The boom of a toy crane is a beam with round holes, which cannot take torque from the axle that lifts it. This part passes the torque on.

- Datum: the axle's centre, halfway through an 8 mm layer.
- Axle: 9.4 mm across, with four corner keyways whose flanks lie 2.3 mm from the axis. Its head, 12.2 x 1.4 mm, must lie flush.
- The boom lies flat against one face. It is joined by a 9.4 mm pin, 16 mm from the axle.
- Other models need the same pin place in all four directions, 90° apart, and from either face.
- In the same layer, another beam begins 40 mm from the axle.
- Torque: 0.08 N m in use, up to 0.3 N m when a child forces the boom.
- 50,000 a year.

Four pin places at 90° make a cross. Its arms are 15.6 mm wide and end 23.8 mm from the centre, well short of the next beam.

The centre bore has four keys. At 0.3 N m they carry 300 / 3.2 = 94 N between them, on flanks about 1.7 mm high and 4 mm long, which is about 3.5 MPa. ABS bears that easily. The pin then sees 300 / 16 = 19 N.

The four outer holes are round, 9.38 mm, so the pins sit tight. All five holes have counterbores of 12.6 x 1.4 mm on both faces, so heads lie flush from either side.

It is moulded with the parting halfway through, so both faces are alike. Pockets 3 mm deep on each side leave a 2 mm web between the holes, which avoids thick sections. The inner corners of the cross have a radius of 1.5 mm.

The part in CadQuery (millimetres):

```python
"""Cross beam."""

from math import radians, tan
import cadquery as cq

PITCH = 16  # stud pitch of large building blocks
PLATE = 8
DRAFT = 0.6
LEAD = 0.3  # lead-in of bores and shafts
AXLE_KEY = 2.3  # from the axis to the flanks of the four keyways
HEAD_H = 1.4
TIGHT_BORE = 9.38
KEY_PLAY = 0.04
SEAT_D = 12.6  # counterbore for a head or bead
BEAM_W = 15.6
BEAM_RING_D = 14.8
BEAM_POCKET = (6, 13.2, 3)


def keyed_bore(d, key):
    """A round bore less four square keyways on its diagonals."""
    return (
        cq.Workplane("XY")
        .rect(2 * d, 2 * key)
        .extrude(PLATE / 2, both=True)
        .union(cq.Workplane("XY").rect(2 * key, 2 * d).extrude(PLATE / 2, both=True))
        .intersect(cq.Workplane("XY").circle(d / 2).extrude(PLATE / 2, both=True))
    )


def seats(bore):
    """Counterbores for a head or a bead at both ends of a bore, each with a lead-in."""
    top = PLATE / 2
    floor = top - HEAD_H
    seat = (
        cq.Workplane("XZ")
        .polyline([
            (0, top),
            (SEAT_D / 2, top),
            (SEAT_D / 2 - HEAD_H * tan(radians(DRAFT)), floor),
            (bore / 2 + LEAD, floor),
            (bore / 2 - LEAD, floor - 2 * LEAD),
            (0, floor - 2 * LEAD),
        ])
        .close()
        .revolve(360, (0, 0), (0, 1))
    )
    return seat, seat.mirror("XY")


holes = [(PITCH, 0), (0, PITCH), (-PITCH, 0), (0, -PITCH)]

outline = (
    cq.Sketch()
    .slot(2 * PITCH, BEAM_W)
    .slot(2 * PITCH, BEAM_W, angle=90)
    .clean()
    .vertices(cq.selectors.BoxSelector((-PITCH / 2, -PITCH / 2, -1), (PITCH / 2, PITCH / 2, 1)))
    .fillet(1.5)
    .reset()
)

# A beam, parted halfway
half = cq.Workplane("XY").placeSketch(outline).extrude(PLATE / 2, taper=DRAFT)
body = half.union(half.mirror("XY"))

# A pocket on each side between two holes
long, wide, deep = BEAM_POCKET
pockets = (
    cq.Workplane("XY", origin=(0, 0, PLATE / 2 - deep))
    .rarray(PITCH, 1, 2, 1)
    .rect(long, wide)
    .extrude(deep)
    .rarray(1, PITCH, 1, 2)
    .rect(wide, long)
    .extrude(deep)
    .pushPoints([(0, 0)] + holes)
    .circle(BEAM_RING_D / 2)
    .extrude(deep, combine="cut")
)
body = body.cut(pockets).cut(pockets.mirror("XY"))

body = body.cut(cq.Workplane("XY").pushPoints(holes).circle(TIGHT_BORE / 2).extrude(PLATE / 2, both=True))
body = body.cut(keyed_bore(TIGHT_BORE, AXLE_KEY + KEY_PLAY))

for seat in seats(TIGHT_BORE):
    for x, y in [(0, 0)] + holes:
        body = body.cut(seat.translate((x, y, 0)))

result = body
```
